When a robot parks, a sprung contact of its wall charger presses on this part and feeds 15 A through it at 48 V. It lies on an insulating block, on two brass sleeves of 6 mm outside and 3.2 mm inside diameter, 90 mm apart and 45 mm each side of the middle; the cable's terminal sits at the far end of one sleeve. Two more circuits, one for the return and one only for sensing, run parallel at 14 mm pitch, and the window in front is 120 mm long. The contact may land up to 30 mm to either side of the middle and slides a little each time, and nothing may stand proud of the face. The air is indoor air with disinfectant vapour; 600 are needed a year.

Current, wear and a flat face decide this one. I use copper 3 mm thick and 10 mm wide, which leaves 4 mm between neighbours at the 14 mm pitch. At a screw hole about 17 mm² of section is left, so 15 A makes 0.9 A/mm² and hardly warms it.

The holes are countersunk at 90° to 6.7 mm for M3 screws, whose heads then lie below the face. Between the two heads about 83 mm of clean face remains, enough for a contact that lands 30 mm off. The ends are fully rounded, and 110 mm of length fits the window. It is laser-cut and tumbled, then nickel plated, since bare copper would tarnish under the contact.

The part in build123d (millimetres):

```python
"""Charge strip."""

from build123d import *

SIDES = (1, -1)
CLEAR = {3: 3.4, 4: 4.5, 5: 5.5, 6: 6.6, 8: 9}  # clearance holes, ISO 273 medium
CONTACT_L = 110
CONTACT_W = 10
CONTACT_T = 3
CONTACT_HOLES = 90

with BuildPart() as strip:
    with BuildSketch():
        SlotOverall(CONTACT_L, CONTACT_W)
    extrude(amount=CONTACT_T)
    with Locations([(s * CONTACT_HOLES / 2, 0, CONTACT_T) for s in SIDES]):
        CounterSinkHole(CLEAR[3] / 2, 2.24 * 3 / 2, counter_sink_angle=90)

result = strip.part
```
